Behind the front panel of a small steel cabinet, one upright piece on each side gives the panel's screws something to hold. Take the corner between the panel's back (x = 0, x to the rear) and the side wall's inner face (y = 0, y inward), at the panel's mid-height (z = 0).

- Joins the 1.2 mm steel side wall permanently, without marks from fasteners outside.
- Holds two M3 clinch nuts at y 6.3, z ±72.5; each needs a 4.2 hole and has a 6.3 diameter body behind the sheet.
- Backs the panel flat round both screws.
- Takes a forward pull of up to 25 N at either screw.
- Leaves y beyond 15.8 free for a drawer, and ends below z 85.5, where the wall curves into the top.
- 800 a year, coated with the cabinet.

An angle does both jobs: one leg backs the panel, the other is spot-welded to the wall. It is DC01 like the wall, 1.2 mm thick, laser-cut with a single bend and powder-coated after welding.

The panel leg is 13 mm wide, inside the drawer's 15.8 mm limit. The side leg is 14 mm deep, for the welds. At 168 mm long the strip ends at z 84, just short of the curve.

Each nut hole's edge lies 1.8 mm from the end of the bend. Cut in the flat, it would be pulled out of round, so the holes are drilled after bending.

A screw pulls with 25 N at 5.7 mm from the side leg's middle, or 143 N·mm. Even if only 20 mm of strip resists, the stress is 143/(20 × 1.2²/6) = 30 MPa, so the plain angle needs no gusset.

The model, in build123d:

```python
"""Panel strip. An upright angle, its heel in the corner between panel and side"""

from build123d import *

CLINCH = {2.5: (4.2, 6.3, 1.5), 3: (4.2, 6.3, 1.5), 4: (5.4, 7.9, 2)}  # hole, body, high
WIDTH = 254
CASE_T = 1.2
INNER_Y = WIDTH / 2 - CASE_T
STRIP_W, STRIP_LEG, STRIP_L = 13, 14, 168
PANEL_SCREW_Y, PANEL_SCREW_SPAN = 119.5, 145


def folded(plane, t, *points, radius=None):
    """The section of a sheet of thickness t, bent square at these points of its middle plane."""
    points = [Vector(*p) for p in points]
    lefts = [Vector(0, 0, 1).cross(b - a).normalized() * t / 2 for a, b in zip(points, points[1:])]
    mitres = [lefts[0], *[a + b for a, b in zip(lefts, lefts[1:])], lefts[-1]]
    turns = [a.cross(b).Z for a, b in zip(lefts, lefts[1:])]
    right, left = [[p + side * m for p, m in zip(points, mitres)] for side in (-1, 1)]
    with BuildSketch(plane) as sketch:
        with BuildLine():
            Polyline(*right, *reversed(left), close=True)
        make_face()
        for side, corners in ((-1, right), (1, left)):
            for corner, turn in zip(corners[1:], turns):
                fillet(sketch.vertices().sort_by_distance(corner)[0], (radius or t) + t * (side * turn < 0))
    return sketch.sketch


t = CASE_T
with BuildPart() as strip:
    extrude(folded(Plane.XY, t, (t / 2, STRIP_W), (t / 2, t / 2), (STRIP_LEG, t / 2)), STRIP_L / 2, both=True)
    with BuildSketch(Plane.YZ):
        with Locations(*[(INNER_Y - PANEL_SCREW_Y, s * PANEL_SCREW_SPAN / 2) for s in (-1, 1)]):
            Circle(CLINCH[3][0] / 2)
    extrude(amount=t, mode=Mode.SUBTRACT)

result = strip.part
```
